- Goes under the spill tray of a heated shaker chamber. It slows heat into the drive bay and shuts the slot between tray and console.
- Datum: the tray's flat underside; x from the centreline, y rearward.
- Side walls at x = ±267.5. The tray runs from y = -236 to 275, with a motor behind it at y = 278.
- The console's ledge lies 4 mm below the tray and ends at y = -170. The slot above it must be closed across the full width.
- Moving screw heads pass 10 mm below the tray.
- Tray openings of 44 mm at (±102,-112) and (±102,158), with moving posts inside, must stay free. Round each, the tray's underside slopes up by 5 mm, starting from a circle of 74 mm.
- Drain fitting at (-150,250), 14 mm across.
- Tray up to 70 °C, 50 K above the bay; leaks may wet this part.
- Behind the ledge nothing supports it from below. Quantity: 1,500 a year.

Soft foam can do both jobs, insulating and sealing. It is closed-cell, so a leak doesn't soak in, and self-adhesive, because it hangs from the tray.

The thickness is 6 mm. Over the console's ledge only 4 mm is free, so the foam is squeezed by 2 mm there and closes the slot. Elsewhere it leaves 4 mm above the moving screw heads. With foam of about 0.04 W/mK, 0.24 m² at 50 K passes at most 0.04 x 0.24 x 50 / 0.006 = 80 W.

The mat is 535 mm wide, from wall to wall. It starts at y = -186, which gives about 16 mm of overlap on the ledge, and ends at y = 272, short of the motor.

The post holes are 48 mm, so the foam's edge stays 2 mm back from the tray's openings and away from the posts. Round each hole a ring of foam 13 mm wide lies under the tray's raised rim and sticks to nothing; at 6 mm thick it carries its own weight over so short a reach. A 20 mm hole leaves 3 mm round the drain fitting. A flat outline with five round holes is cut in one stroke on a steel-rule die.

CAD program (FreeCAD, mm):

```python
"""Tray insulation."""

import FreeCAD as App
import Part
from FreeCAD import Vector

SIDES = (-1, 1)  # left, right
WALL_X = 267.5
TRAY_OPENING = 44
MAT_T = 6
MAT_Y = -186
DRAIN = (-150, 250)
PARTITION_Y = 272
ORBIT_Y = 23
POSTS = (204, 270)


def corners(size):
    return [(i * size[0] / 2, j * size[1] / 2) for i in SIDES for j in SIDES]


def holes(places, d, depth=4):
    return [Part.makeCylinder(d / 2, 2 * depth, Vector(x, y, -depth)) for x, y in places]


# closed-cell; its front edge is squeezed on the console's ledge and shuts the drive bay there
mat = Part.makeBox(2 * WALL_X, PARTITION_Y - MAT_Y, MAT_T, Vector(-WALL_X, MAT_Y, -MAT_T))
mat = mat.cut(holes([(x, ORBIT_Y + y) for x, y in corners(POSTS)], TRAY_OPENING + 4, MAT_T))
mat = mat.cut(holes([DRAIN], 20, MAT_T))

result = mat
Part.show(result)
```
